We need the front cap of a robot's wrist. It holds the outer ring of the tool flange's crossed-roller bearing in its seat and carries the shaft seal.

Measure from the nose's front face, outwards positive. The nose is 62 mm across. The bearing seat is 41 mm, and the ring's front face lies at -1.5. An O-ring of 1.5 mm cord sits in the nose's face, in a groove 1.0 deep between 44.5 and 48.5 mm diameter. The nose has sixteen M2.5 threads on a 55 mm circle, the first at 0°. The seal is 30 x 37 x 4 mm. The turning flange starts at +6.5. Its rim has a 3 mm key notch at 191.25°, radius 30, and the cap needs a matching one for setting zero.

The load is 5 kg, 122 mm ahead of the bearing's middle and 50 mm off its axis: 6.5 N m of tilt. Wet surroundings, IP65. 300 a year.

The cap must press on the bearing ring, not on the nose. Its spigot is therefore 1.65 mm long where the ring lies 1.5 deep, which leaves 0.15 mm under the flange. The O-ring closes that gap: 1.0 of groove and 0.15 of gap squeeze the 1.5 cord to 1.15.

The spigot is 40.94 mm across, to enter the 41 mm seat. The seal bore is 37 mm and runs through all 5 mm of the cap, so the 4 mm seal stays 1 mm clear of the bearing. Between them a wall of 2 mm remains to press on the ring.

Above the nose the cap is 62 mm across, flush with it, and ends at +3.5, 3 mm short of the turning flange. Sixteen 2.9 mm holes match the threads. The key notch, 1.5 deep, lies midway between two of them.

I turn it from 6061-T6 bar, spigot and seal bore in one chucking so that the seal runs true to the bearing. Holes and notch are milled, and the cap is painted. The spigot with its end, the seal bore, the underside that meets the O-ring and the key notch are masked, as the spigot has only 0.03 mm of play a side and a coat of paint is thicker; in the notch it would keep the 3 mm key out.

CAD program (CadQuery, mm):

```python
"""Nose cap. z counts outwards from the wrist centre; the nose's front face lies at z = 78.5."""

import cadquery as cq

LEAD_IN = 0.5
PILOT_PLAY = 0.06  # on the diameter, between spigot and seat; it comes off the spigot
CLAMP_GAP = 0.15  # a cap or ring stands this far off its seat, so that it bears on the bearing's ring
CLEAR = {2.5: 2.9, 3: 3.4, 4: 4.5, 5: 5.5}
ZERO_W = 3  # the notches by which the axes are set to zero
TOOL_BEARING, TOOL_SEAL = (25, 41, 8), (30, 37, 4)  # crossed rollers
NOSE_D = 62
NOSE_END, CAP_END, CAP_PCD, CAP_SCREWS = 78.5, 82, 55, 16
TOOL_BEARING_AT = 69
FLANGE_D = 62


def zero_notch(z, radius, angle, depth):
    """A notch in the rim of a face. It runs out from the axis, and takes a gauge pin at the radius, or a key."""
    start, end = radius - 0.5, radius + 8
    return (
        cq.Workplane("XY", origin=(0, 0, z - depth))
        .center((start + end) / 2, 0)
        .slot2D(end - start + ZERO_W, ZERO_W)
        .extrude(depth + 1)
        .rotate((0, 0, 0), (0, 0, 1), angle)
    )


BEARING_END = TOOL_BEARING_AT + TOOL_BEARING[2]
CAP_SPIGOT = (TOOL_BEARING[1] - PILOT_PLAY) / 2
CAP_BORE = TOOL_SEAL[1] / 2
CAP_SEAT = NOSE_END + CLAMP_GAP
CAP_SECTION = [
    (CAP_BORE + LEAD_IN, CAP_END),
    (NOSE_D / 2 - LEAD_IN, CAP_END),
    (NOSE_D / 2, CAP_END - LEAD_IN),
    (NOSE_D / 2, CAP_SEAT + LEAD_IN),
    (NOSE_D / 2 - LEAD_IN, CAP_SEAT),
    (CAP_SPIGOT, CAP_SEAT),
    (CAP_SPIGOT, BEARING_END + 0.3),
    (CAP_SPIGOT - 0.3, BEARING_END),
    (CAP_BORE, BEARING_END),
    (CAP_BORE, CAP_END - LEAD_IN),
]
CAP_ZERO = zero_notch(CAP_END, FLANGE_D / 2 - 1, 180 + 180 / CAP_SCREWS, 1.5)

cap = (
    cq.Workplane("XZ")
    .polyline(CAP_SECTION)
    .close()
    .revolve(360, (0, 0, 0), (0, 1, 0))
    .copyWorkplane(cq.Workplane("XY", origin=(0, 0, CAP_END)))
    .polarArray(CAP_PCD / 2, 0, 360, CAP_SCREWS)
    .circle(CLEAR[2.5] / 2)
    .cutBlind(NOSE_END - CAP_END)
    .cut(CAP_ZERO)
)

result = cap
```
